A servo motor's shaft carries everything that turns. Distances run from the output tip.

- Output: 22 h6, 40 long, keyway for a 6 × 25 key, M5 thread in the end.
- Optional oil seal 28 × 45, from 53 to 58, on the 28 mm step.
- Front bearing 30 × 16, from 61.7 to 77.7.
- Rotor core, bore 36, from 81.5 to 131.5, key 6 × 40. A 3 mm balance ring, pressed on, lies in front of it; another goes on from the rear, from 134 to 137.
- Brake hub, bore 25, from 144.3 to 160.3, key 6 × 14, held by a circlip.
- Rear bearing 20 × 14, from 200.5 to 214.5, held by a circlip.
- Encoder: 1:10 cone, 9 at its large end at 217.5, 15 long, drawn on by an M4 screw; a 2 mm pin at 220.2, in line with the keys.

Loads: 686 N radial at 20 from the tip, 343 N axial, 23.3 N m peak, 25 N m from the brake. Make 12,000 a year.

At the output shoulder the belt bends the 22 mm section with 686 × 20 N mm, 13 MPa, and the brake's 25 N m adds 12 MPa of shear. Together that is about 25 MPa, so C45 needs no hardening for strength. A 1.5 mm radius eases the shoulder.

The shaft is turned from bar. Diameters fall from a single 40 mm collar toward both ends, so each part goes on from its own side. The collar is 2.5 long: the core stops on its front, the rear balance ring on its back.

Bearing seats, core seat, hub seat, output end and cone are ground, with reliefs 1.5 wide at the inner shoulders. Grinding needs a centre at each end, and a plain threaded hole offers only the edge of its thread. So the mouths of both holes have 60° countersinks, 8 mm wide at the tip and 6 mm at the cone, whose end face is 6.5 mm wide. They leave 9.4 mm of M5 thread and 6.3 mm of M4. The waist and the 28 mm step stay as turned. An oil seal would leak and wear a groove there: for a motor with the seal, the step must be induction-hardened to 55 HRC and plunge-ground to Ra 0.2 to 0.8 µm from 53 to 58; the model still lacks both. All three keyways are 6 wide, 3.5 deep and in line, so one cutter mills them in one clamping. The output's keyway runs out at the tip.

The part in CadQuery (millimetres):

```python
"""Shaft. Its axis is z, pointing to the output tip at z = 58; a place counted from the tip lies at z = 58 less that distance. The keyways face +x."""

import math
import cadquery as cq

FIT = 0.04
LEAD_IN = 0.5
PITCH = {2: 0.4, 2.5: 0.45, 3: 0.5, 4: 0.7, 5: 0.8, 6: 1, 12: 1}
FLANGE_T = 12
COLLAR_L = 6
SEAL_WALL = 1.5
FRAME_L = 62
FRAME_Z = -FLANGE_T - COLLAR_L
HOUSING_Z = FRAME_Z - FRAME_L
MOUTH_L = 5.5
FLOOR = 59
FRONT_BEARING = (30, 62, 16)
REAR_BEARING = (20, 47, 14)
TIGHT = 0.01
FRONT_WAVE = (61, 51, 0.5, 4, 3.8, 2.2)  # the wave washer before the front bearing; its last figure, the fitted height, sets the bearing's place
WAVE_GAP = FRONT_WAVE[-1]
FRONT_BEARING_Z = -SEAL_WALL - WAVE_GAP
RETAINER_T = 3
REAR_BEARING_Z = HOUSING_Z - FLOOR - RETAINER_T - 0.5
STACK_L = 50
STACK_Z = FRAME_Z - MOUTH_L
STACK_END, STACK_MIDDLE = STACK_Z - STACK_L, STACK_Z - STACK_L / 2
CORE_BORE = 36
CORE_KEY, BRAKE_KEY, KEY_DEPTH = (6, 40), (6, 14), 3.5  # DIN 6885 A, width and length
TIP_Z, END_D, END_L, SHOULDER_D, SHOULDER_R = 58, 22, 40, 28, 1.5
KEYWAY_L, END_THREAD, END_THREAD_L, END_DRILL = 28, 5, 12, 16
COLLAR_D, SHAFT_COLLAR_L, RING_SEAT_L, WAIST_D, HUB_BORE = 40, 2.5, 4, 30, 25
STUB_Z, STUB_D, STUB_L, STUB_TAPER, STUB_THREAD_L, STUB_DRILL = -159.5, 9, 15, 1 / 10, 8, 10  # the encoder's cone
END_CENTRE, STUB_CENTRE = 8, 6  # widths of the centres for grinding, in the mouths of the threaded holes
INDEX_PIN, INDEX_PIN_Z, INDEX_PIN_TOP, INDEX_PILOT = (2, 6), STUB_Z - 2.7, 5.8, (1.8, 6)  # in line with the keys, it clocks the code disc to the magnets
RELIEF_W = 1.5
RELIEF_DEPTH = 0.25
CLIP_GROOVE = 1.3
CLIP_ROOT = {20: 19, 25: 23.9}
YOKE_T = 30
AIR_GAP = 0.2
ARMATURE_T = 6
DISC_T = 6
DISC_WEB = 5
HUB_L = 16
YOKE_Z = HOUSING_Z - FLOOR
POLE_FACE_Z = YOKE_Z + YOKE_T
DISC_Z = POLE_FACE_Z + AIR_GAP + ARMATURE_T
HUB_Z = DISC_Z + (DISC_T - DISC_WEB) / 2 + HUB_L


def lean(length, angle):
    """How far a drafted wall moves in over that length."""
    return length * math.tan(math.radians(angle))


def turned(points):
    """The solid revolved about z, through corners (r, z)."""
    return cq.Workplane("XZ").polyline(points).close().revolve(360, (0, 0), (0, 1))


def tapped_hole(d, thread, drilled, centre):
    """A blind tapped hole from z = 0 down, with the drill's point and a 60 degree centre of that width in its mouth."""
    core = (d - PITCH[d]) / 2
    return turned([(0, 0), (centre / 2, 0), (d / 2, -lean((centre - d) / 2, 60)), (d / 2, -thread), (core, -thread), (core, -drilled), (0, -drilled - lean(core, 20))])


COLLAR_Z, COLLAR_END = STACK_END, STACK_END - SHAFT_COLLAR_L
FRONT_SHOULDER_Z = FRONT_BEARING_Z - FRONT_BEARING[2]
CLIP_GROOVES = [(HUB_BORE, HUB_Z - HUB_L), (REAR_BEARING[0], REAR_BEARING_Z - REAR_BEARING[2])]  # diameter, front flank
KEY_SEATS = [(CORE_BORE, STACK_MIDDLE, CORE_KEY[1]), (HUB_BORE, HUB_Z - HUB_L / 2, BRAKE_KEY[1])]  # diameter, middle, length
FRONT_STEPS = [(END_D, TIP_Z, TIP_Z - END_L), (SHOULDER_D, TIP_Z - END_L, FRONT_BEARING_Z + LEAD_IN),
               (FRONT_BEARING[0] + TIGHT, FRONT_BEARING_Z + LEAD_IN, FRONT_SHOULDER_Z), (CORE_BORE - FIT, FRONT_SHOULDER_Z, COLLAR_Z),
               (COLLAR_D, COLLAR_Z, COLLAR_END)]
REAR_STEPS = [(STUB_D, STUB_Z - STUB_L, STUB_Z), (REAR_BEARING[0] + TIGHT, STUB_Z, REAR_BEARING_Z),
              (HUB_BORE - FIT, REAR_BEARING_Z, HUB_Z), (WAIST_D, HUB_Z, COLLAR_END - RING_SEAT_L),
              (CORE_BORE - FIT, COLLAR_END - RING_SEAT_L, COLLAR_END), (COLLAR_D, COLLAR_END, COLLAR_END + 1)]
RELIEFS = [(d, to, 1) for d, _, to in FRONT_STEPS[2:4]] + [(d, to, -1) for d, _, to in REAR_STEPS[:3]]


def cone_r(z):
    """The radius of the encoder's cone at station z."""
    return (STUB_D - STUB_TAPER * (STUB_Z - z)) / 2


def coned(corners):
    """The rear end's corners, with the stub's tip drawn in to its cone."""
    return [(r + cone_r(z) - STUB_D / 2, z) for r, z in corners[:2]] + corners[2:]


def shaft_side(steps, way):
    """Corners along one end of the shaft, each step with its lead-in."""
    return [p for d, start, to in steps for p in ((d / 2 - LEAD_IN, start), (d / 2, start - way * LEAD_IN), (d / 2, to))]


front = shaft_side(FRONT_STEPS, 1)[:-1]
rear = coned(shaft_side(REAR_STEPS, -1)[:-1])
width = CORE_KEY[0]

shaft = turned([(0, TIP_Z), *front, *rear[::-1], (0, STUB_Z - STUB_L)])
shaft = (
    shaft.edges("%CIRCLE")
    .filter(lambda e: abs(e.radius() - END_D / 2) < 0.01 and abs(e.Center().z - (TIP_Z - END_L)) < 0.01)
    .fillet(SHOULDER_R)
)

grooves = [(d / 2 - RELIEF_DEPTH, z, z + way * RELIEF_W) for d, z, way in RELIEFS] + [(CLIP_ROOT[d] / 2, z, z - CLIP_GROOVE) for d, z in CLIP_GROOVES]
for r, a, b in grooves:
    shaft = shaft.cut(turned([(r, a), (r + 1, a), (r + 1, b), (r, b)]))

# the output's keyway runs out at the tip
for d, z, length in [(END_D, TIP_Z, 2 * KEYWAY_L), *KEY_SEATS]:
    keyway = cq.Workplane("YZ", origin=(d / 2 - KEY_DEPTH, 0, z)).slot2D(length, width, 90).extrude(KEY_DEPTH + 1)
    shaft = shaft.cut(keyway)

shaft = shaft.cut(tapped_hole(END_THREAD, END_THREAD_L, END_DRILL, END_CENTRE).translate((0, 0, TIP_Z)))
shaft = shaft.cut(
    tapped_hole(4, STUB_THREAD_L, STUB_DRILL, STUB_CENTRE)
    .rotate((0, 0, 0), (1, 0, 0), 180)
    .translate((0, 0, STUB_Z - STUB_L))
)

for d, depth in [INDEX_PIN, (INDEX_PILOT[0], INDEX_PIN_TOP - STUB_D / 2 + INDEX_PILOT[1])]:
    shaft = shaft.cut(cq.Workplane("YZ", origin=(INDEX_PIN_TOP, 0, INDEX_PIN_Z)).circle(d / 2).extrude(-depth))

result = shaft
```
